To fold a children's scooter, the user draws a 6 mm lock shaft 9.5 mm up its hinged neck with one finger; design the piece that the finger pulls. Measured up the neck from the hinge's pivot, the shaft crosses the centre line at 46.5 mm, a spring of 1.4 mm wire hooks on at 37.5 mm and pulls down with up to 31 N (45 N with friction), and the neck's back wall, its face 19.05 mm behind the centre line, has a window 10.5 mm wide from 31 to 64.5 mm. Between the hinge's cheeks, 26 mm apart, there is free room to 40 mm behind the centre line from 20 mm up, and to 60 mm from 40 mm up; the head tube begins at 132 mm, and 60,000 a year will live outdoors.

One moulding can be handle, guide and spring anchor, in 30% glass-filled nylon, which doesn't rust and stays stiff in a thin section. The mould's halves meet in the middle of a 3 mm web, and pockets on both sides keep the 16 mm wide handle from being a thick lump.

The guide is 10 mm wide and 11 mm high, which leaves 0.25 mm a side in the window, and carries the shaft in a 6.2 mm bore. Below it, an eye with a 2.5 mm hole takes the spring on the centre line, so the spring pulls straight down the neck.

The finger pulls well behind that line and tips the piece. So its back runs 64 mm along the neck, 0.35 mm off it, and bears there. The hook overhangs a scoop for one finger, and its tip is rounded by 1 mm.

The part in FreeCAD (millimetres):

```python
"""Trigger. A finger under its hook draws the lock shaft out of the notches in the hinge's cheeks."""

import math

import FreeCAD as App
import Part
from FreeCAD import Vector

NECK_H = 38.1
SHAFT_D, LOCK_R = 6, 46.5
TRIGGER_W, TRIGGER_WEB, TRIGGER_RIM = 16, 3, 2
GUIDE_W, GUIDE_R, EYE_Z, EYE_R, EYE_HOLE = 10, 5.5, 37.5, 4.5, 2.5
DRAFT = 1

X = Vector(1, 0, 0)


def arc(start, middle, end):
    return Part.Arc(start, middle, end).toShape()


def corner(before, point, after, radius):
    """Arc that rounds the corner at point between two straight lines."""
    a = (before - point).normalize()
    b = (after - point).normalize()
    half = a.getAngle(b) / 2
    reach = radius / math.tan(half)
    middle = (a + b).normalize() * (radius / math.sin(half) - radius)
    return arc(point + a * reach, point + middle, point + b * reach)


def closed(edges):
    """Closed wire through the edges in order, with straight lines across the gaps."""
    path = []
    for edge, following in zip(edges, edges[1:] + edges[:1]):
        path.append(edge)
        start, end = edge.Vertexes[-1].Point, following.Vertexes[0].Point
        if start.distanceToPoint(end) > 1e-6:
            path.append(Part.LineSegment(start, end).toShape())
    return Part.Wire(path)


def slot(a, b, radius):
    """Slot parallel to YZ around the centres a and b."""
    along = (b - a).normalize() * radius
    side = X.cross(along)
    return closed(
        [arc(b - side, b + along, b + side), arc(a + side, a - along, a - side)]
    )


def drafted(wire, height, taper):
    """Solid from a wire parallel to YZ, drawn along +x with sharp drafted corners."""
    inset = height * math.tan(math.radians(taper))
    end = wire.makeOffset2D(-inset, join=2).Wires[0]
    return Part.makeLoft([wire, end.translated(X * height)], True, True)


back = NECK_H / 2 + 0.35
bottom = Vector(0, back, 24)
top = Vector(0, back, 88)
tip = Vector(0, 46, 65.5)
tip_under = Vector(0, 43, 62)
scoop_start = Vector(0, 36, 67.5)
scoop_end = Vector(0, 28.5, 54)
lobe_end = Vector(0, 23, 24)
hook = closed(
    [
        Part.LineSegment(lobe_end, bottom).toShape(),
        corner(bottom, top, tip, 1),
        corner(top, tip, tip_under, 1),
        corner(tip, tip_under, scoop_start, 1),
        arc(scoop_start, Vector(0, 27, 64.5), scoop_end),  # scoop
        arc(scoop_end, Vector(0, 33.5, 38), lobe_end),  # lobe
    ]
)

# guide and eye inside the neck
guide = slot(Vector(0, 0, LOCK_R), Vector(0, back, LOCK_R), GUIDE_R)
eye = Part.Face(
    slot(Vector(0, 0, EYE_Z), Vector(0, 0, EYE_Z + 2 * EYE_R), EYE_R)
).extrude(X * (TRIGGER_WEB / 2))

# pockets on either side of the web
hook_pocket = hook.makeOffset2D(-TRIGGER_RIM - 1).Wires[0].makeOffset2D(0.8).Wires[0]
pocket_h = 2 * (GUIDE_R - TRIGGER_RIM)
points = [
    Vector(0, 11.5 + y * 12 / 2, LOCK_R + z * pocket_h / 2)
    for y, z in [(-1, -1), (1, -1), (1, 1), (-1, 1)]
]
guide_pocket = closed(
    [corner(points[i - 1], points[i], points[(i + 1) % 4], 1.5) for i in range(4)]
)
web_side = Vector(TRIGGER_WEB / 2, 0, 0)

holes = [
    Part.makeCylinder(radius, 2 * TRIGGER_W, Vector(-TRIGGER_W, 0, z), X)
    for radius, z in [(SHAFT_D / 2 + 0.1, LOCK_R), (EYE_HOLE / 2, EYE_Z)]
]

half = (
    drafted(hook, TRIGGER_W / 2, DRAFT)
    .fuse(drafted(guide, GUIDE_W / 2, DRAFT))
    .fuse(eye)
    .cut(drafted(hook_pocket, TRIGGER_W / 2, -DRAFT).translated(web_side))
    .cut(drafted(guide_pocket, TRIGGER_W / 2, -DRAFT).translated(web_side))
    .removeSplitter()
)
trigger = half.fuse(half.mirror(Vector(0, 0, 0), X)).removeSplitter()
for hole in holes:
    trigger = trigger.cut(hole)

result = trigger.removeSplitter()
Part.show(result)
```
